At the wrist end of a robot's forearm, a rotating tube of 30 mm outside diameter passes up to about 100 N m to a parallel shaft 62 mm away, at 1:1. All positions run from the outer face of the tube's 30×55 ball bearing: the tube ends at 31 mm and holds a thin needle bearing from 17 to 31 mm, the partner's teeth (31 of module 2) lie at 10 to 24 mm, and another gear begins at 27 mm. The tube has a seat for a 5×5×12 key centred at 7.5 mm; the gears run in oil, and 1,000 robots are built a year.

The risk here is the needle bearing: a press fit over it would squeeze the tube onto its needles. So the gear grips only the first 15 mm of the tube, with 0.03 mm taken off the bore. Over the last 9 mm the bore is relieved to 31 mm. That leaves 2 mm between the grip and the needle bearing.

- Ratio and centre distance fix 31 teeth of module 2. They are 14 mm wide, level with the partner's.
- Peak tooth force is 100 / 0.031 = 3.2 kN, so the teeth are hobbed in 16MnCr5 and case-hardened.
- The hub is 39 mm across and 10 mm long. It rests on the ball bearing's inner ring, clear of the outer one, and so sets the teeth's position.
- Total length is 24 mm, which leaves 3 mm to the next gear.
- Each tooth is thinned by 0.06 mm, half of the pair's play.

The model, in FreeCAD:

```python
"""Tube gear. z = 0 is its toothed end, 24 mm from the ball bearing's face; z runs toward the bearing, which the hub meets at z = 24."""

import math
import FreeCAD as App
import Part
from FreeCAD import Vector


def polar(radius, angle):
    return Vector(radius * math.cos(math.radians(angle)), radius * math.sin(math.radians(angle)), 0)


LEAD_IN = 0.5
PRESS = 0.03
BACKLASH = 0.06
TUBE_GRIP = 15

module, count = 2, 31
tip_d, toothed_width = 66, 14
hub_d, length = 39, 24
clearance_d, bore_d = 31, 30 - PRESS
key_width, key_height, key_sunk = 5, 5, 3


def half_tooth(module, count, thin, radius):
    """Half the angle that an involute tooth spans at a radius, in radians."""
    pitch, pressure = module * count / 2, math.radians(20)
    here = math.acos(min(1, pitch * math.cos(pressure) / radius))
    thickness = module * math.pi / 2 - thin
    return thickness / (2 * pitch) + math.tan(pressure) - pressure - math.tan(here) + here


def curve(points):
    spline = Part.BSplineCurve()
    spline.interpolate(points)
    return spline.toShape()


def toothed_rim(module, count, tip, width):
    """The involute teeth on a thin rim; a tooth stands on +x."""
    # Each gear of a pair gives half of its backlash.
    thin = BACKLASH * module / 2
    root = module * (count / 2 - 1.25)
    foot = module * count / 2 * math.cos(math.radians(20))
    radii, edges = [foot + (tip - foot) * (k / 5) ** 1.5 for k in range(6)], []
    halves = [math.degrees(half_tooth(module, count, thin, r)) for r in radii]
    for k in range(count):
        middle, following = 360 * k / count, 360 * (k + 1) / count
        climb = [polar(r, middle - half) for r, half in zip(radii, halves)]
        fall = [polar(r, middle + half) for r, half in zip(radii, halves)]
        floor = [
            fall[0],
            polar(root, middle + halves[0]),
            polar(root, following - halves[0]),
            polar(foot, following - halves[0]),
        ]
        edges += [curve(climb), Part.makeLine(climb[-1], fall[-1]), curve(fall[::-1])]
        edges += [Part.makeLine(a, b) for a, b in zip(floor, floor[1:])]
    gear = Part.Face(Part.Wire(edges)).extrude(Vector(0, 0, width))
    return gear.cut(Part.makeCylinder(root - module, width))


# Hub and the web under the teeth
web = Part.makeCylinder(module * (count - 3) / 2, toothed_width)
hub = Part.makeCylinder(hub_d / 2, length - LEAD_IN)
hub_end = Part.makeCone(hub_d / 2, hub_d / 2 - LEAD_IN, LEAD_IN, Vector(0, 0, length - LEAD_IN))
wheel = web.multiFuse([hub, hub_end]).removeSplitter()

# Stepped bore with a lead-in at both ends
bore = Part.makeCylinder(bore_d / 2, length)
clearance = Part.makeCylinder(clearance_d / 2, length - TUBE_GRIP)
low_lead = Part.makeCone(clearance_d / 2 + LEAD_IN, clearance_d / 2, LEAD_IN)
high_lead = Part.makeCone(bore_d / 2, bore_d / 2 + LEAD_IN, LEAD_IN, Vector(0, 0, length - LEAD_IN))
for tool in (bore, clearance, low_lead, high_lead):
    wheel = wheel.cut(tool)

# Keyway
keyway_top = round(bore_d) / 2 + key_height - key_sunk + 0.3
wheel = wheel.cut(Part.makeBox(keyway_top, key_width, length, Vector(0, -key_width / 2, 0)))

wheel = wheel.fuse(toothed_rim(module, count, tip_d / 2, toothed_width)).removeSplitter()

result = wheel
Part.show(result)
```
